An air-driven therapy glove is fed by one hose that runs along the forearm past the wrist. This part ties the hose to the glove's wrist wrap, so that a tug does not reach the hose's fitting on the hand.

- Hose: polyurethane, 6 mm outside, fairly stiff.
- Datum: the hose's axis where it passes the wrap. It runs parallel to the wrap's flat flank, 4.7 mm out from the flank's outer face.
- The wrap's edge begins 18.5 mm above the axis. The wrap is 2 mm sewable cloth, and about 17 mm of it is free along the hose.
- The hose must not slide easily, nor be pinched shut.
- Nothing hard may lie against the forearm.
- Tugs are occasional and by hand; no force is rated.
- 20,000 a year.

The part has to grip a round hose, lie flat on cloth and stay soft, so I make it from the glove's own 2 mm neoprene: a strip 13 mm wide and about 78 mm long, cut on a steel-rule die and folded round the hose.

The loop's inside is 5.4 mm across against a 6 mm hose. That 0.6 mm of squeeze gives friction, and the foam yields before the hose does. Above the loop the two legs close to 0.1 mm apart, so they can be sewn through as one and the loop cannot open.

The legs reach 32 mm above the hose's axis. With the wrap's edge at 18.5 mm, that leaves a 13.5 mm lap for the seam. The seam runs on below that edge, through the two legs alone, down to 10 mm above the axis: sewn only in the lap, they would stay free for 11 mm above the loop, and the hose could spread them. How hard a tug it holds is to be tested.

The model, in CadQuery:

```python
"""Hose keeper. The hose's axis runs along Y, through X -47.5, Z 21.5.
Z points up the legs, and the wrap's outer face lies at X -42.8."""

import math
import cadquery as cq

CLOTH = 2
WRAP_RUN = ((-41.8, 40), (-41.8, 72.5), (22, 73.5), (62, 55))
KEEPER_W = 13
KEEPER_L = 32
KEEPER_R = 3.7
KEEPER_Y = WRAP_RUN[0][0] - CLOTH
BOX_AT = (30, -25, 21.5)


def on_arc(centre, radius, angle):
    return (
        centre[0] + radius * math.cos(angle),
        centre[1] + radius * math.sin(angle),
    )


def keeper_profile():
    pinch = math.acos((CLOTH + 0.1) / 2 / KEEPER_R)
    top = BOX_AT[2] + KEEPER_L
    outer = KEEPER_R + CLOTH / 2
    inner = KEEPER_R - CLOTH / 2

    # centres of the loop round the hose and of the bend into the back leg
    fold = (KEEPER_Y - KEEPER_R, BOX_AT[2])
    back = (fold[0] - CLOTH - 0.1, fold[1] + 2 * KEEPER_R * math.sin(pinch))

    return (
        cq.Workplane("XZ")
        .moveTo(fold[0] + outer, top)
        .lineTo(fold[0] + outer, fold[1])
        .threePointArc(
            on_arc(fold, outer, -math.pi / 2),
            on_arc(fold, outer, math.pi - pinch),
        )
        .threePointArc(on_arc(back, inner, -pinch / 2), on_arc(back, inner, 0))
        .lineTo(back[0] + inner, top)
        .lineTo(back[0] + outer, top)
        .lineTo(back[0] + outer, back[1])
        .threePointArc(on_arc(back, outer, -pinch / 2), on_arc(back, outer, -pinch))
        .threePointArc(on_arc(fold, inner, -math.pi / 2), on_arc(fold, inner, 0))
        .lineTo(fold[0] + inner, top)
        .close()
    )


width = KEEPER_W

result = keeper_profile().extrude(width / 2, both=True)
```
